This part gives a classroom robot its chest, so that it reads as a figure from a distance. It carries no load beyond handling.

Datum: the flat front of the torso plate, midway between the hip axes; x sideways, y up, z forward. Millimetres.

- It fixes to the torso plate through two M3 clearance holes at (±56, 65.5).
- The plate is 142 wide across the shoulders and its top is at y 110.
- The plate's neck opening must stay clear: 38 wide at y 93, widening to 58 at y 99.5 and above.
- The leg forks turn in front of the plate, within 10.5 of (±31.5, 0).
- The middle should stand visibly proud, by no more than 15.
- Dry indoor use; 500 a year.

Only the shape matters here, so the cover is thin sheet: 1.5 mm 5052-H32, laser-cut and bent, with no tool to pay for at 500 a year.

Two wings lie flat on the torso plate. Between them four bends of about 36° lift the middle by 9 mm, so its front stands 10.5 off the plate. Shallow bends give a clear edge for light to catch.

The fixing holes come within 1 mm of the wing bends. Cut in the flat they would pull oval, so they are drilled after bending.

The lower edge ends at y 12.5, about 2 mm above the circle in which the leg forks turn. The top edge dips to y 88.5 in the middle and follows the neck opening from just outside it. Three pairs of slots and a small window break up the front and take out some mass.

CAD program (CadQuery, mm):

```python
"""Chest cover. The wings lie on z = 0, on the front plate; the middle stands proud."""

import math
import cadquery as cq

SHEET = 1.5
BEND_R = SHEET  # every bend has an inside radius of one thickness
BEND = BEND_R + SHEET  # from a square bend's outer face to where its flats begin
M3_CLEAR = 3.2
SERVO_NOSE = 10  # axis to the near end
SHOULDER_Z = 100
SWING_FACE = 69.5
TORSO_HALF, TORSO_TOP = SWING_FACE + SHEET, SHOULDER_Z + SERVO_NOSE
FLANGE_FOOT = 69
COVER_BOLT = (56, 65.5)
COVER_RISE, COVER_CROWN, COVER_WING, COVER_FOOT = 9, 40, 52.5, 12.5
COVER_NECK = [(32, 99), (13.5, 88.5)]
COVER_EDGE = (62, 34.5, 18)  # the slant runs from x = 62 under the wing to (34.5, 18)
COVER_WINDOW = (16.5, 9, 74)
COVER_SLOTS = [(16.2, 52, 22, 8), (15.2, 39, 15, 7), (14.7, 26.5, 19.5, 8)]  # middle, length, height
COVER_HOLES = [(57.5, 99.5), (7.5, 18.5)]


def outline(*corners):
    """A closed figure through corners (x, y), or (x, y, radius) where one is rounded."""
    points = [c[:2] for c in corners]
    figure = cq.Sketch().polygon([*points, points[0]])
    for c in corners:
        if len(c) == 3:
            corner = cq.selectors.NearestToPointSelector((*c[:2], 0))
            figure = figure.vertices(corner).fillet(c[2]).reset()
    return figure


def both_sides(points):
    """The points, then their mirror images across x = 0 in reverse order."""
    return [*points, *[(-p[0], *p[1:]) for p in points[::-1]]]


angle = math.atan2(COVER_RISE, COVER_WING - COVER_CROWN)
inner, outer = (r * math.tan(angle / 2) for r in (BEND_R, BEND))  # setbacks of the two bends
slope = cq.Plane(
    origin=(COVER_CROWN, 0, COVER_RISE),
    xDir=(math.cos(angle), 0, -math.sin(angle)),
    normal=(math.sin(angle), 0, math.cos(angle)),
)
slope_end = COVER_RISE / math.sin(angle) - outer
high, low, low_y = COVER_EDGE
edge_y = lambda x: low_y + (x - low) * (FLANGE_FOOT - low_y) / (high - low)
wing_y, crown_y = edge_y(COVER_WING), edge_y(COVER_CROWN)

underside = both_sides([(-TORSO_HALF, 0), (-COVER_WING, 0, BEND), (-COVER_CROWN, COVER_RISE, BEND_R)])
topside = both_sides([
    (-TORSO_HALF, SHEET),
    (-COVER_WING - inner, SHEET, BEND_R),
    (-COVER_CROWN - inner, COVER_RISE + SHEET, BEND),
])
section = outline(*underside, *topside[::-1])
under_wing = outline(
    (COVER_WING + outer, 0), (TORSO_HALF, 0), (TORSO_HALF, FLANGE_FOOT), (high, FLANGE_FOOT, 1), (COVER_WING + outer, wing_y)
)
under_slope = outline(
    (inner, 0), (slope_end + BEND, 0), (slope_end + BEND, wing_y), (slope_end, wing_y), (inner, crown_y)
)
under_crown = outline(
    (0, 0), (COVER_WING, 0), (COVER_WING, crown_y), (COVER_CROWN - inner, crown_y), (low - 3, COVER_FOOT, 10), (0, COVER_FOOT)
)

cover = cq.Workplane("XZ").placeSketch(section).extrude(-TORSO_TOP)
for plane, figure in (
    (cq.Plane.XY(), under_wing),
    (slope, under_slope),
    (cq.Plane.XY(origin=(0, 0, COVER_RISE)), under_crown),
):
    cut = cq.Workplane(plane).placeSketch(figure).extrude(BEND, both=True)
    cover = cover.cut(cut).cut(cut.mirror("YZ"))

depth = COVER_RISE + SHEET
neck = outline(*both_sides([(*COVER_NECK[1], 2), (*COVER_NECK[0], 2), (COVER_NECK[0][0], TORSO_TOP)]))
cover = cover.cut(cq.Workplane("XY").placeSketch(neck).extrude(depth))
window = (
    cq.Workplane("XY")
    .center(0, COVER_WINDOW[2])
    .rect(*COVER_WINDOW[:2])
    .extrude(depth)
    .edges("|Z")
    .fillet(0.8)
)
cover = cover.cut(window)
for x, y, length, height in COVER_SLOTS:
    slots = (
        cq.Workplane("XY")
        .pushPoints([(x, y), (-x, y)])
        .rect(length, height)
        .extrude(depth)
        .edges("|Z")
        .fillet(2)
    )
    cover = cover.cut(slots)
holes = (
    cq.Workplane("XY")
    .pushPoints(both_sides([COVER_BOLT, *COVER_HOLES]))
    .circle(M3_CLEAR / 2)
    .extrude(depth)
)
cover = cover.cut(holes)
cover = cover.edges("|Z and >Y").filter(lambda e: abs(e.Center().x) < COVER_CROWN).fillet(1.5)

result = cover
```
